- Covers one flank of a hospital transport vehicle, from the deck's opening down to a scanner's view, and hides the wheel in the middle.
- Datum: the axle's middle, on the floor. x is sideways, y along the vehicle, z up.
- End covers: they stop at x = 195, with their top at z = 382, their ends at y = ±480 and 60 mm radii between.
- Scanner plane: z = 186. Keep it free except in front of the wheel.
- Skirts: below z = 172, ending at y = ±122.
- Wheel: 200 mm, axis at z = 100, outermost face at x = 278.
- Deck: its soft edge comes down to z = 387.6 above the cover.
- Whole vehicle narrower than 620 mm.
- Wiped with disinfectant. 40 a year, for left and right.

At 40 a year a large shell with soft corners suits thermoforming in 3 mm ABS. The shape is the same fore and aft, so one tool serves both flanks: turned half round, a left cover is a right one.

It draws sideways, with 3 degrees of draft on its edges. It therefore ends at x = 196, where it meets the end covers with a 1 mm joint. The flank lies at x = 290, which leaves 9 mm between its inner face and the wheel. Shoulder and end corners have radii of 60 and 95 mm.

The router trims the lower edge at z = 205, 19 mm above the scanner plane. Only a tongue drops on between the skirts, to z = 54. It tapers from 232 to 197 mm wide and stays 9 mm or more clear of them. Its formed sides roll inward, which stiffens the flap. Along the bottom, though, a roll kept down to z = 48 would reach in to x = 279.5 and leave only 1.5 mm to the wheel, so a light push would make the flap rub on it. The router therefore cuts there at z = 54: that takes the roll off the lower edge and leaves 8 mm, and the sides keep theirs. A 74 mm radius arch opens it round the axle. The tongue does block part of the scanner's view.

The part in CadQuery (millimetres):

```python
"""Side cover."""

import math
import cadquery as cq

WALL = 3
DRAFT = 3
BASE_X, BASE_Y, BASE_TOP = 290, 480, 382
CORNER_R, SHOULDER_R, HEM_R = 95, 60, 22
COVER_BOTTOM = 205
COVER_SEAM = 196  # the side covers end here, so that they draw from their tool
TONGUE_TOP, TONGUE_BOTTOM, TONGUE_Z, TONGUE_R = 116, 98, 48, 14
TONGUE_CUT = 54  # takes the roll off the tongue's lower edge, where it would reach in to the wheel
ARCH_R = 74
AXLE_Z = 100


def tan(a):
    return math.tan(math.radians(a))


def tongue_corners(grow, top, bottom=TONGUE_Z):
    """The tongue that drops between the skirts, seen from the side, from its front top corner round to the rear one."""
    slope = (TONGUE_TOP - TONGUE_BOTTOM) / (COVER_BOTTOM - TONGUE_Z)
    half = lambda z: TONGUE_BOTTOM + (z - TONGUE_Z) * slope + grow * math.hypot(1, slope)
    low = bottom - grow
    return [(-half(top), top), (-half(low), low), (half(low), low), (half(top), top)]


def side_body(inset):
    """The left side cover as a solid, inset from its skin. It is drawn from its tool along x."""
    spread = (BASE_X - COVER_SEAM) * tan(DRAFT)
    depth = 170
    flare = depth * tan(DRAFT)  # how far the sides spread from the face to the back
    back = cq.Workplane("YZ", origin=(BASE_X - inset - depth, 0, 0))
    top, hem, end = BASE_TOP - spread - inset, COVER_BOTTOM - 5 + inset, BASE_Y - spread - inset

    grow = 3 - inset + flare
    corners = tongue_corners(grow, 280 + flare)
    profile = cq.Sketch().polygon([*corners, corners[0]]).vertices("<Y").fillet(18 + grow).reset()
    tongue = (
        back.placeSketch(profile)
        .extrude(depth, taper=DRAFT)
        .faces(">X")
        .edges("not >Z")
        .fillet(TONGUE_R - inset)
    )

    body = (
        back.center(0, (top + hem) / 2)
        .rect(2 * (end + flare), top - hem + 2 * flare)
        .extrude(depth, taper=DRAFT)
        .faces(">X")
        .edges("|Z")
        .fillet(CORNER_R - inset)
    )
    for side, radius in ((">Z", SHOULDER_R), ("<Z", HEM_R)):
        body = body.faces(side).edges("not <X").fillet(radius - inset)
    return body.union(tongue)


def side_trim():
    """What the router leaves of a side cover: all above the scanner slot, and the tongue with its wheel arch."""
    far = BASE_Y + 20
    arch = cq.Workplane("YZ").center(0, AXLE_Z).circle(ARCH_R).extrude(BASE_X + 20)
    return (
        cq.Workplane("YZ", origin=(COVER_SEAM, 0, 0))
        .polyline(
            [
                (-far, COVER_BOTTOM),
                *tongue_corners(0, COVER_BOTTOM, TONGUE_CUT),
                (far, COVER_BOTTOM),
                (far, BASE_TOP + 20),
                (-far, BASE_TOP + 20),
            ]
        )
        .close()
        .extrude(BASE_X + 5 - COVER_SEAM)
        .edges("|X and <Z")
        .fillet(18)
        .edges("|X")
        .edges(cq.selectors.BoxSelector((0, -130, COVER_BOTTOM - 2), (BASE_X + 20, 130, COVER_BOTTOM + 2)))
        .fillet(10)
        .cut(arch)
        .edges("|X")
        .edges(cq.selectors.BoxSelector((0, -ARCH_R, TONGUE_CUT - 2), (BASE_X + 20, ARCH_R, TONGUE_CUT + 2)))
        .fillet(4)
    )


shell = side_body(0).cut(side_body(WALL)).intersect(side_trim())

result = shell
```
